A toothed pulley turns the spline nut of a robot's vertical shaft. Measure from the nut's top face, on its axis.

The nut's neck is 32.5 in diameter, with four M3 threads on 25, 7 deep. The 16 mm shaft slides through. Screw heads on the nut's flange reach up to −12.4; the next nut starts at 23.6. All this stands in a 64 mm bore.

The belt is 3GT, 282 long and 15 wide, and runs from −8.4 to 6.6. Its driving pulley has 18 teeth and two flanges, on an axis 80 mm away. The step must be 10 to 3.

Peak torque is 8.4 N m, a belt pull of 293 N, at 300 rpm. Our shop cuts no teeth. We need 400 a year.

Ten to three from 18 teeth makes 60 teeth, 56.5 mm over the tips. With the belt on, that leaves about 2.4 mm in the 64 mm bore. As we cut no teeth, the piece is sawn from aluminium 3GT pulley bar and bored true to its tips.

It is 17 mm long, 1 mm more than the belt at each side. It has no flanges, since the driving pulley's flanges already guide the belt.

Most of the pulley sits down over the nut: an H7 seat of 32.5, 9.4 deep, centres it and brings the belt's pull close to the nut's bearing. A 3 mm web lies on the nut's face. Four M3 screws hold it, each with 8.4 / (4 × 0.0125) = 168 N to pass on. Their heads lie in a 4.6 mm recess, below the rim. An 18 mm hole lets the shaft through.

CAD program (CadQuery, mm):

```python
"""Spline pulley."""

import math
import cadquery as cq

LEAD_IN = 0.5                               # chamfer on seats and spigots
CLEAR = {3: 3.4, 4: 4.5, 5: 5.5, 6: 6.6, 8: 9}
TRAY_BOTTOM = 272
TRAY_T = 29
TRAY_TOP = TRAY_BOTTOM + TRAY_T
NUT_SEAT = 32.5
SPLINE_NUT = dict(below=26, above=20.4, circle=25)
TOWER_SINK = 2
SPLINE_NUT_Z = TRAY_TOP - TOWER_SINK
BELT_PITCH = 3
BELT_LINE = 0.381
TOOTH_DEPTH, TOOTH_R, TOOTH_TIP_R = 1.15, 0.87, 0.25            # the 3GT groove
SECOND_BELT = dict(length=282, width=15, teeth=(18, 60), z=311)
PULLEY_WEB = 3
PULLEY_HOLE = 18


def tip_radius(teeth):
    return BELT_PITCH * teeth / math.tau - BELT_LINE


def above(z):
    return cq.Workplane("XY", origin=(0, 0, z))


def toothed(teeth):
    """A 3GT pulley's outline, with a tooth on +x: round grooves and rounded tips."""
    tip = tip_radius(teeth)
    return (
        cq.Sketch()
        .circle(tip)
        .parray(tip - TOOTH_DEPTH + TOOTH_R, 180 / teeth, 360, teeth)
        .circle(TOOTH_R, mode="s")
        .reset()
        .vertices()
        .filter(lambda v: abs(v.Center().y) > 0.01)
        .fillet(TOOTH_TIP_R)
        .reset()
    )


belt = SECOND_BELT
nut = SPLINE_NUT
nut_z = SPLINE_NUT_Z

# z = 0 is the face that lies on the nut; the H7 seat is under it, the screws' heads lie in the recess over it.
low = belt["z"] - 1 - nut_z - nut["above"]
high = low + belt["width"] + 2

pulley = above(low).placeSketch(toothed(belt["teeth"][1])).extrude(high - low)

# A bore with its lead-in.
pulley = (
    pulley.cut(above(low).circle(NUT_SEAT / 2).extrude(-low))
    .faces("<Z")
    .edges(cq.selectors.RadiusNthSelector(-2))
    .chamfer(LEAD_IN)
)

pulley = (
    pulley.cut(above(PULLEY_WEB).circle(NUT_SEAT / 2).extrude(high - PULLEY_WEB))
    .cut(above(0).circle(PULLEY_HOLE / 2).extrude(PULLEY_WEB))
    .cut(
        above(0)
        .polarArray(nut["circle"] / 2, 0, 360, 4)
        .circle(CLEAR[3] / 2)
        .extrude(PULLEY_WEB)
    )
)

result = pulley
```
